A robot's lower arm weighs heavily on its end stops if the control fails. Each end of its travel needs one sacrificial piece between two iron castings.

- Energy to absorb, once: 2.9 kJ, in less than 20 mm of stroke.
- Force on the castings: 240 kN at most.
- The drive alone can lean on it with 7,000 N m, at a lever of 222 mm at the front stop and 211 mm at the rear one; that must leave no mark.
- Seat: a flat face with an M8 thread 18 mm deep.
- The opposite face is flat and parallel within 1°, 48 mm from the seat when contact should begin.
- It must be replaceable from the striking side, and stay fixed after the blow.
- Oil mist, indoors.
- 3,000 a year.

A nearly constant force absorbs the most energy in a short stroke, so I let soft metal flow. Aluminium 1050-H14 flows at about 125 MPa. A 40 mm billet with a 14 mm bore has 1,103 mm², so it starts to flow at 138 kN. At the shorter lever the drive's 7,000 / 0.211 = 33.2 kN puts only 30 MPa on it.

The billet fills the 48 mm between the faces. As it shortens it grows thicker: at 31 mm the force is 138 × 48 / 31 = 214 kN, and the work done is 2.9 kJ. The stroke is 17 mm.

One M8 screw holds it. The head sits deep in the bore, on a step 12 mm above the foot, so its top is 20 mm up and stays 11 mm below the crushed end. The 12 mm under the head are crushed too, to about 8 mm, so after a blow the screw no longer clamps. It therefore goes in with thread-locking compound: screw and piece then stay on, but the piece is about 4 mm loose and must be renewed before the robot runs again. The piece is turned from bar, with small chamfers at both ends.

The part in CadQuery (millimetres):

```python
"""Buffer."""

import cadquery as cq

LEAD = 0.5  # lead-in chamfer
CLEAR = {3: 3.4, 4: 4.5, 5: 5.5, 6: 6.6, 8: 9, 10: 11, 12: 13.5, 16: 17.5, 20: 22}  # ISO 273
SINK = {4: 8, 5: 10, 6: 11, 8: 14, 10: 18, 12: 20, 16: 26, 20: 40}
L_BUFFER = dict(d=40, length=48, screw=8, seat=12)


def crush_buffer(d, length, screw, seat):
    """A crush buffer; its screw's head lies on a seat so far above its foot."""
    return (
        cq.Workplane("XY")
        .circle(d / 2)
        .extrude(length)
        .faces("<Z")
        .edges()
        .chamfer(LEAD)
        .faces(">Z")
        .edges()
        .chamfer(1)
        .faces(">Z")
        .workplane(origin=(0, 0, length))
        .cboreHole(CLEAR[screw], SINK[screw], length - seat)
    )


result = crush_buffer(**L_BUFFER)
```
